Between the jaws of a tow hitch, a drawbar's eye must be found by feel, so that the pin drops through it, and the bar's swing must end at 70° to each side. The jaws are 20 mm apart and 64 mm wide, and grow from an upright plate 130 mm wide, whose face is 45 mm from the pin's axis. The drawbar is 8 mm thick, with an eye of 28 mm radius and a straight neck 48 mm wide. When the cart jackknifes, up to 550 N press across the bar 350 mm from the pin. Jaws, plate and drawbar are steel and work indoors; 150 a year.

Both jobs come down to one outline, so I cut a block by laser from 20 mm S235, which just fills the gap between the jaws, tumble it and weld it to the upright plate.

A round pocket of 28.5 mm radius about the pin's axis takes the eye with 0.5 mm of play. The worker pushes the bar home and the holes line up. Behind the pocket 16.5 mm of steel remain.

On each side a straight flank lies 24 mm from the pin's axis, half the neck's width, and at 20° to the plate. At 70° of swing the neck therefore lies flat on it and not on a corner. The block is 114 mm wide, more than the jaws, so the flank reaches 48 mm out from the pin. There 550 N × 350 mm become about 4 kN. On 8 × 10 mm of contact that is 50 MPa.

The outer corners are rounded to 3 mm.

CAD program (build123d, mm):

```python
"""Hitch stop. Between the jaws: the eye is pushed home in its pocket, under the pin, and the neck lies flat on a flank at each end of its swing."""

import math
from build123d import *

def sin(a):
    return math.sin(math.radians(a))


def cos(a):
    return math.cos(math.radians(a))


def both(v):
    return -v, v


HITCH_REACH = 45
HITCH_SWING = 70
HITCH_PLATE = (130, 112)
JAW_GAP = 20
DRAWBAR_EYE = 28
EYE_PLAY = 0.5
DRAWBAR_NECK = (96, 24)

flank = lambda y: ((abs(y) * cos(HITCH_SWING) - DRAWBAR_NECK[1]) / sin(HITCH_SWING), y)
half = HITCH_PLATE[0] / 2 - 8
with BuildPart() as stop:
    with BuildSketch() as outline:
        Polygon(*[(-HITCH_REACH, y) for y in both(half)[::-1]], flank(-half), flank(0), flank(half), align=None)
        fillet(outline.vertices().group_by(Axis.X)[-1], 3)
        Circle(DRAWBAR_EYE + EYE_PLAY, mode=Mode.SUBTRACT)
    extrude(amount=JAW_GAP)

result = stop.part
```
